Welders change the wire spool on a robot by hand, often in gloves and without tools. This part locks the spool on its hub.

- Hub: acetal, 50 × 3 mm thread. Measured outward from the face of a 100 mm wide spool, the thread runs from −6 to 17 mm, and a tapered nose follows up to 24 mm.
- Spools may be up to 3 mm wider, and at least 12 mm of thread must still engage.
- Spool: 15.7 kg full, with a bore of up to 53 mm. If the robot is tipped, its whole weight, 154 N, may hang on this part.
- It turns together with hub and spool.
- A lid closes over it, with its inside 34 mm from the face of a 100 mm spool.
- The wire is live during welding, so the part must not conduct.
- 300 a year.

A gloved hand needs a large, coarse grip, and the live wire asks for plastic. Acetal does both jobs, and its thread runs smoothly on the hub's without grease. The nut is turned and threaded from rod, and then its flutes are milled.

A flange of 88 mm diameter and 5 mm thickness bears on the spool. It overlaps the largest bore by at least 15 mm all round, so the spool can't slip over it.

The nut is 16 mm thick. On a 100 mm spool the whole of it is on the thread; on a 103 mm spool 14 mm still is. The lid clears it in both cases.

The grip is 78 mm across. Eight flutes, about 11 mm wide and 4 mm deep, give the fingers hold and leave 10 mm of material outside the thread. They stop at the flange, which stays a full ring. With a 3 mm pitch, a few turns take the nut off.

CAD program (CadQuery, mm):

```python
"""Spool nut."""

import cadquery as cq

LEAD_IN = 0.5
HUB_D = 50
NUT_FLANGE, NUT_GRIP, NUT_FLUTES = (88, 5), (78, 16), (8, 12, 4)  # flutes: count, width, depth

flange_r, flange_top = NUT_FLANGE[0] / 2, NUT_FLANGE[1]
grip_r, grip_top = NUT_GRIP[0] / 2, NUT_GRIP[1]
count, width, depth = NUT_FLUTES

# The profile (r, z), with a chamfer on every edge that stands out
profile = [
    (HUB_D / 2, 0),
    (flange_r - LEAD_IN, 0),
    (flange_r, LEAD_IN),
    (flange_r, flange_top - LEAD_IN),
    (flange_r - LEAD_IN, flange_top),
    (grip_r, flange_top),
    (grip_r, grip_top - LEAD_IN),
    (grip_r - LEAD_IN, grip_top),
    (HUB_D / 2, grip_top),
]
nut = cq.Workplane("XZ").polyline(profile).close().revolve(360, (0, 0, 0), (0, 1, 0))

flutes = (
    cq.Workplane("XY")
    .workplane(offset=flange_top)
    .polarArray(grip_r - depth + width / 2, 0, 360, count)
    .circle(width / 2)
    .extrude(grip_top)
)

result = nut.cut(flutes)
```
